The motor's stop button on our survey drone must be found at a glance and not be pressed by a stray brush of the hand. Design the marker that surrounds it.

The button sits in the side of a dark fuselage that is about 120 mm wide and 98 mm high there, with a nearly elliptical section. Take the button's axis on the skin as datum. Its flange is 18 mm across and stands 0.9 mm over the skin; the pusher is 12 mm across and stands 1.3 mm over it. A round recess of 19 mm in the skin surrounds the flange. The skin is free for at least 25 mm around the axis.

The marker carries no load beyond a finger's push and sees sun and dust. Make it for 60 aircraft a year, one on each.

A flat ring cut from sheet does not lie on this skin: across 40 mm the side of the body falls away by about 5 mm. The ring therefore follows the skin, and I sinter it in PA12 and paint it white against the dark body. That needs no forming tool.

It is 40 mm across, large enough to see from a few steps away, with a bore of 20 mm. That clears the flange by 1 mm all round and keeps the ring 0.5 mm outside the recess, on whole skin.

The ring is 1.2 mm thick, which is enough for a finger's push. Alone it would mark the button but not guard it. Fore and aft of the button it stands 0.3 mm above the flange and would leave the pusher 0.1 mm proud; above and below, the skin has fallen by about 1.3 mm at the bore's edge, and the pusher would stand 1.3 to 1.4 mm proud of the ring, where a hand that brushes over it can press it. So a collar stands round the bore, 2 mm thick, with a flat rim square to the button's axis and 3.3 mm over the skin at that axis. That is 2 mm above the pusher all round, and a fingertip still reaches the button through the 20 mm bore.

CAD program (FreeCAD, mm):

```python
"""White ring, in the aircraft's axes: x runs forward from the propeller, y to the left, z up.

The button's axis meets the skin on the right side, at about (737, -60, 147); RING_SEAT is that place.
"""

import math
import FreeCAD as App
import Part
from FreeCAD import Vector

HULL = [  # x, half width, keel, widest line, crown, fullness above and below (2 is an ellipse)
    (44, 34, 72, 106, 140, 2, 2),
    (62, 38, 72, 110, 149, 2, 2),
    (86, 49, 74, 122, 166, 2.4, 1.9),
    (115, 69, 76, 140, 183, 3, 1.8),
    (150, 82, 79, 152, 193, 3.4, 1.8),
    (200, 87, 82, 158, 203, 3.5, 1.8),
    (282, 89, 87, 160, 217, 3.3, 1.8),
    (400, 89, 93, 161, 229, 2.7, 1.8),
    (490, 86, 98, 161, 230, 2.4, 1.8),
    (574, 79, 101, 159, 224, 2.3, 1.8),
    (694, 66, 103, 154, 208, 2.2, 1.9),
    (780, 54, 103, 148, 194, 2.1, 2),
    (858, 41, 103, 141, 179, 2, 2),
    (930, 26, 105, 131, 157, 2, 2),
    (970, 14, 110, 124, 138, 2, 2),
    (1000, 4, 115, 119, 123, 2, 2),
]
RING_X, RING_ANGLE, RING = 737, 185, (40, 20, 1.2)
COLLAR = (2, 3.3)  # round the bore; its wall, and its rim's height over the skin at the button's axis


def polar(r, angle):
    return r * math.cos(math.radians(angle)), r * math.sin(math.radians(angle))


def mix(a, b, share):
    return a + (b - a) * share


def hull_slope(k):
    a, b, c = HULL[max(k - 1, 0)], HULL[k], HULL[min(k + 1, len(HULL) - 1)]
    if a is b or b is c:
        return [(v - u) / (c[0] - a[0]) for u, v in zip(a, c)]
    h, g = b[0] - a[0], c[0] - b[0]
    return [((v - u) / h * g + (w - v) / g * h) / (h + g) for u, v, w in zip(a, b, c)]


def hull_row(x):
    """The row at x, on smooth curves through the listed ones."""
    k = min(max(sum(r[0] <= x for r in HULL) - 1, 0), len(HULL) - 2)
    h = HULL[k + 1][0] - HULL[k][0]
    t = (x - HULL[k][0]) / h
    return [(1 + 2 * t) * (1 - t) ** 2 * a + t * (1 - t) ** 2 * h * p + t * t * (3 - 2 * t) * b + t * t * (t - 1) * h * q
            for a, b, p, q in zip(HULL[k], HULL[k + 1], hull_slope(k), hull_slope(k + 1))]


def skin_point(x, angle):
    """Angles run from the left side (0) over the crown (90) to the right side (180)."""
    _, half, keel, mid, crown, above, below = hull_row(x)
    c, s = polar(1, angle)
    n, high = (above, crown - mid) if s > 0 else (below, mid - keel)
    r = (abs(c) ** n + abs(s) ** n) ** (-1 / n)
    return Vector(x, half * r * c, mid + high * r * s)


def skin_normal(x, angle):
    n = (skin_point(x, angle + 1) - skin_point(x, angle - 1)).cross(skin_point(x + 1, angle) - skin_point(x - 1, angle))
    n.normalize()
    return n


def hull_point(x, angle, depth):
    n = skin_normal(x, angle)
    return skin_point(x, angle) - Vector(0, n.y, n.z) * (depth / (n.y ** 2 + n.z ** 2))


def hull_wire(x, depth):
    left = [hull_point(x, 90 - 10 * k, depth) for k in range(19)]
    right = [Vector(p.x, -p.y, p.z) for p in reversed(left)]
    top, keel = Vector(0, 1, 0), Vector(0, -1, 0)
    edges = []
    for points, start, end in ((left, top, keel), (right, keel, top)):
        curve = Part.BSplineCurve()
        curve.interpolate(Points=points, Parameters=[float(k) for k in range(19)], InitialTangent=start, FinalTangent=end)
        edges.append(curve.toShape())
    return Part.Wire(edges)


def hull(x0, x1, depth=0):
    """The body that lies `depth` under the skin, between two stations."""
    steps = max(round((x1 - x0) / (12 if x0 < 200 or x1 > 900 else 30)), 2)
    return Part.makeLoft([hull_wire(mix(x0, x1, k / steps), depth) for k in range(steps + 1)], True, False, False, 8)


RING_SEAT = skin_point(RING_X, RING_ANGLE)
RING_AXIS = skin_normal(RING_X, RING_ANGLE)


def skin_patch(x0, x1, thick):
    """A layer that lies on the skin."""
    return hull(x0, x1, -thick).cut(hull(x0 - 1, x1 + 1, -0.03))


def ring_cylinder(radius, reach):
    """A cylinder on the button's axis that reaches equally far to both sides of the skin."""
    return Part.makeCylinder(radius, 2 * reach, RING_SEAT - RING_AXIS * reach, RING_AXIS)


ring = ring_cylinder(RING[0] / 2, 12).common(skin_patch(RING_X - 26, RING_X + 26, RING[2]))

# the collar keeps a brushing hand off the pusher; its foot lies within the ring
collar = ring_cylinder(RING[1] / 2 + COLLAR[0], COLLAR[1])
collar = collar.cut(hull(RING_X - 26, RING_X + 26, -RING[2] / 2))

ring = ring.fuse(collar).removeSplitter()
ring = ring.cut(ring_cylinder(RING[1] / 2, 20))

result = ring
Part.show(result)
```
